A quadcopter's nose shell is slightly smaller than the battery behind it and stops short of it; this part bridges the gap and brings the two flush. With x aft, z from the floor and the widest line at z 43, the shell's upper skin passes smoothly through arched sections at x −44.8, −56, −66 and −77, with half widths 28, 28, 27.6 and 26.6, tops at 87, 86.2, 84.3 and 81.3, superellipse exponents 3.8, 3.7, 3.4 and 3.05, and forward leans of 0, 0, 2 and 6°. The shell itself ends near x −52; the battery's front face stands at x −45, leaning aft 0.6°, with a half width of 29.3 and its top at 88.2; a stripe 29 mm wide along the middle of that top stands 0.7 mm higher. It bears only handling, and 50,000 are made a year.

The nose skin is 1.3 mm inside the battery's, so a 1.3 mm sleeve over it, with 0.05 mm for adhesive, brings the surfaces level, except below z 54 and at the battery's stripe, which stands about 0.55 mm above the sleeve. That thickness also moulds well in PC-ABS. To be flush at the stripe too, the sleeve must carry it on along its own top, 29 mm wide and 0.55 mm high.

The sleeve laps the shell by about 13 mm at the top and up to 21.5 mm at the sides. This gives the bond enough area to need no screws or clips, and the rest reaches aft over the gap. Its rear edge leans as the battery's face does and stays about 0.4 mm off it, so the battery never pushes on the bond.

The front edge is a free curve, furthest forward at about z 68. Below z 54 the skin stands 0.4 mm prouder as a skirt, which puts it about 0.45 mm outside the battery's flank; to be flush there, the skirt must be left off. The part is open downward at its widest line, so it draws straight off a core.

The model, in FreeCAD:

```python
"""Collar."""

import math

import FreeCAD as App
import Part
from FreeCAD import Vector

WAIST = 43  # the body's widest line
BATTERY_X = -45
# x, half width, top, fullness and lean of each section
NOSE = [(-44.8, 28, 87, 3.8, 0), (-56, 28, 86.2, 3.7, 0), (-66, 27.6, 84.3, 3.4, 2), (-77, 26.6, 81.3, 3.05, 6),
        (-87, 25.1, 77.8, 2.75, 11), (-98, 22.6, 73.2, 2.5, 16), (-108, 19.2, 67.5, 2.3, 20)]
NOSE_WALL = 1.3
COLLAR_STEP = 54
COLLAR_EDGE = [(-70.5, WAIST), (-71, 54), (-73.5, 68), (-71, 79), (-66.5, 84.5), (-63, 90)]


def tan(degrees):
    return math.tan(math.radians(degrees))


def slab(x, y, z):
    """A block over the spans x and z, y to either side."""
    return Part.makeBox(x[1] - x[0], 2 * y, z[1] - z[0], Vector(x[0], -y, z[0]))


def side_profile(points, half):
    """An outline in x and z, drawn out to both sides."""
    corners = [Vector(x, -half, z) for x, z in points]
    return Part.Face(Part.makePolygon(corners + corners[:1])).extrude(Vector(0, 2 * half, 0))


def clamped_spline(points, first, last):
    """The cubic spline through points at parameters 0, 1, 2..., with first and last as its end derivatives."""
    n = len(points) - 1
    slopes, ratios = [first], [0.0]
    for k in range(1, n):
        ratio = 1 / (4 - ratios[-1])
        slopes.append(((points[k + 1] - points[k - 1]) * 3 - slopes[-1]) * ratio)
        ratios.append(ratio)
    slopes.append(last)
    for k in range(n - 1, 0, -1):
        slopes[k] = slopes[k] - slopes[k + 1] * ratios[k]
    poles = [points[0], points[0] + first * (1 / 3)]
    for k in range(1, n):
        poles.append(points[k] * 2 - points[k + 1] + (slopes[k] * 2 + slopes[k + 1]) * (1 / 3))
    poles += [points[n] - last * (1 / 3), points[n]]
    curve = Part.BSplineCurve()
    curve.buildFromPolesMultsKnots(poles, [4] + [1] * (n - 1) + [4], [float(k) for k in range(n + 1)], False, 3)
    return curve


def arch(half, high, full, base=0):
    """The body's section above its waist, closed: a superellipse whose sides lean in by 1.2 degrees."""
    lean = abs(high) * tan(1.2)
    fine = []
    for k in range(401):
        t = k * math.pi / 400
        r = math.sin(t) ** (2 / full) if 0 < k < 400 else 0
        across = math.copysign(abs(math.cos(t)) ** (2 / full), math.cos(t))
        fine.append(Vector((half - lean * r) * across, base + (high - base) * r, 0))
    run = [0.0]
    for a, b in zip(fine, fine[1:]):
        run.append(run[-1] + (b - a).Length)
    points, i = [fine[0]], 0
    for k in range(1, 16):
        s = run[-1] * k / 16
        while run[i + 1] <= s:
            i += 1
        points.append(fine[i] + (fine[i + 1] - fine[i]) * ((s - run[i]) / (run[i + 1] - run[i])))
    points.append(fine[-1])
    first, last = [Vector(-lean, way * high, 0).normalize() * (run[-1] / 16) for way in (1, -1)]
    edge = clamped_spline(points, first, last).toShape()
    return Part.Wire([edge, Part.LineSegment(points[-1], points[0]).toShape()])


def row_placement(x, lean, offset=0):
    c, s = math.cos(math.radians(lean)), math.sin(math.radians(lean))
    turn = App.Rotation(Vector(0, 1, 0), Vector(-s, 0, c), Vector(c, 0, s), "ZXY")
    return App.Placement(Vector(x, 0, WAIST) + Vector(c, 0, s) * offset, turn)


def nose(inset=0, past=0):
    """The nose above its waist, inset from its skin; past carries it beyond the waist and both ends."""
    wires = []
    for k, (x, half, top, full, lean) in enumerate(NOSE):
        a, b = NOSE[max(k - 1, 0)], NOSE[min(k + 1, len(NOSE) - 1)]
        steep = math.hypot(1, (b[1] - a[1]) / (b[0] - a[0]))
        high = (top - WAIST) / math.cos(math.radians(lean)) - inset
        wire = arch(half - inset * steep, high, full, -past)
        wire.Placement = row_placement(x, lean, past / 10 * ((k == 0) - (k == len(NOSE) - 1)))
        wires.append(wire)
    return Part.makeLoft(wires, True, False, False, 8)


def ahead_of_collar():
    edge = [Vector(x, -40, z) for x, z in COLLAR_EDGE]
    low = edge[0] + Vector(0, 0, -3)
    corners = [edge[-1], Vector(edge[-1].x + 1, -40, 95), Vector(-130, -40, 95), Vector(-130, -40, low.z), low, edge[0], edge[1]]
    lower, upper = Part.BSplineCurve(), Part.BSplineCurve()
    lower.interpolate(Points=edge[1:3], InitialTangent=Vector(-0.2, 0, 1), FinalTangent=Vector(0, 0, 1))
    upper.interpolate(Points=edge[2:], InitialTangent=Vector(0, 0, 1), FinalTangent=Vector(0.5, 0, 1))
    lines = [Part.LineSegment(a, b).toShape() for a, b in zip(corners, corners[1:])]
    outline = Part.Wire([lower.toShape(), upper.toShape()] + lines)
    return Part.Face(outline).extrude(Vector(0, 80, 0))


def behind_collar():
    """The collar's rear edge leans aft, as the battery's front does."""
    return side_profile([(BATTERY_X - 0.5, WAIST - 2), (BATTERY_X + 0.2, 105), (-20, 105), (-20, WAIST - 2)], 50)


upper = nose(-NOSE_WALL - 0.05).common(slab((-80, -40), 35, (COLLAR_STEP, 100)))
# the skirt stands a little proud; its flat bottom is trimmed a hair above the loft's own floor
skirt = nose(-NOSE_WALL - 0.45).common(slab((-80, -40), 35, (WAIST + 0.002, COLLAR_STEP)))
collar = upper.fuse(skirt)
collar = collar.cut(nose(-0.05, 1))
collar = collar.cut(ahead_of_collar()).cut(behind_collar())

result = collar
Part.show(result)
```
